Design the conductor that takes an arc over from the moving contact of a circuit breaker and leads it up to a stack of splitter plates. Sizes are in mm, f forward from the feed bar's front face and z up from the contact arm's pivot.

- The feed bar has the moving contact's voltage. It is free for brazing above z -17; in one phase it ends at z -3. One part serves all three phases.
- The moving contact's round nose, radius 3, has its centre at f 14.5, z -0.7 when closed and at f 15.5, z -7.2 when open.
- The fixed tip's edge is at f 13.2, z 2.3 to 4. The fixed contact's own arc runner, at the same voltage, bends back as far as f 12.1 at z 7.1. Across the open contact 5.5 must remain.
- Splitter plates reach from z 17 to 42; the last one's face is at f 1.6. The gap to it should match the 0.8 between plates.
- Room: 14.1 wide, up to z 42.1.
- No continuous current; 25 kA prospective.
- 180,000 a year.

Two distances pull against each other here. The runner should pass close to the moving nose, so that the arc changes over early, yet stay 5.5 mm from the fixed tip, which has the other voltage when the contact is open.

The strip therefore bulges forward to f 8.9 at z -4.5, below the tip. There it passes the nose at 3.3 mm when closed and 4.0 mm when open, which is harmless, since both have the same voltage. To the fixed tip it keeps 5.8 mm and to the fixed contact's runner 5.9 mm; a bulge much further forward would use up the clearance.

Above the bulge it leans back to the feed bar's plane, so the arc lengthens as it climbs. It then runs straight up to z 42, 0.8 mm behind the last plate, and makes the final gap. This leg needs no bar behind it, so the part also suits the phase with the short bar.

It is cropped and bent from 0.8 mm steel, which melts at a higher temperature than copper and carries no continuous current. Copper plating helps to braze its foot, 4.4 x 13.9 mm, to the feed bar.

The model, in build123d:

```python
"""Rear runner. y runs backward and z up; the feed bar's front face is at y = 41.5, the contact arm's pivot at z = 56."""

from build123d import *

PLAY = 0.1
INNER = 11.7
EDGE = INNER - PLAY
STRIP = 1.5
RUNNER_T = 0.8
RISER_Y = 42.25
RISER_X = 2.3
CHUTE_Y = (21.6, RISER_Y - (STRIP + RUNNER_T) / 2)
CHUTE_Z = (73, 98)
REAR_RUNNER = [(CHUTE_Y[1], 40), (CHUTE_Y[1], 45), (32.8, 51), (35.9, 63), (CHUTE_Y[1], 71.5), (CHUTE_Y[1], CHUTE_Z[1])]


def side(x=0):
    return Plane.YZ.offset(x)


def band(line, thickness, bend=1):
    """The edge of a strip along a centre line, bent with an inside radius of bend x thickness."""
    with BuildSketch() as edge:
        with BuildLine():
            FilletPolyline(*line, radius=(bend + 0.5) * thickness) if len(line) > 2 else Line(*line)
        trace(line_width=thickness)
    return edge.sketch


line = REAR_RUNNER
thickness = RUNNER_T
x0 = -EDGE
x1 = RISER_X
bend = 1

with BuildPart() as part:
    with BuildSketch(side(x0)):
        add(band(line, thickness, bend))
    extrude(amount=x1 - x0)

result = part.part
```
